- Spreads a carrying handle's pull under the top of a 1 mm sheet-steel lid.
- Datum: middle of the lid, on its underside; x runs along the lid.
- Two M4 screws pass upward at x = ±46, each with a lock washer 7.6 mm across under its head. Each pulls up with 100 N.
- Padlock holes in the lid start 27.5 mm to either side of the middle line; shackles and fingers need space around them.
- A slot for keys crosses the lid at x = 98.5 to 101.5 and must stay open. At the other end, a hinge plate begins at x = −103.75.
- The lid is painted with this piece already in place.
- 3,000 a year; no press dies.

Without help, the 1 mm lid would take each screw's pull on a spot the size of a washer. A flat plate of 1.5 mm DC01 adds the stiffness cheaply: for the same width, it resists bending 3.4 times as well as the lid's own sheet. It is a laser-cut blank with no folds, spot welded under the lid before painting.

One strip, 130 x 30 mm, serves both screws and ties them together. It runs 19 mm past each screw and ends well short of the key slot and the hinge plate. At 15 mm to each side of the middle, it leaves 12.5 mm to the padlock holes. The screw holes are 4.5 mm, and the corners are rounded to 3 mm.

The model, in CadQuery:

```python
"""Backing strip. Its origin is the middle of its lower face, 1.5 mm below the lid's underside."""

import cadquery as cq

T_FITTING = 1.5  # hinge leaves and backing strip
HANDLE_SPAN = 92
SCREW_HOLE = 4.5
STRIP_L, STRIP_W, PLATE_CORNER = 130, 30, 3  # spreads the handle's pull under the lid

result = (
    cq.Workplane("XY")
    .box(STRIP_L, STRIP_W, T_FITTING, centered=(True, True, False))
    .edges("|Z")
    .fillet(PLATE_CORNER)
    .faces(">Z")
    .workplane(origin=(0, 0, 0))
    .pushPoints([(-HANDLE_SPAN / 2, 0), (HANDLE_SPAN / 2, 0)])
    .hole(SCREW_HOLE)
)
```
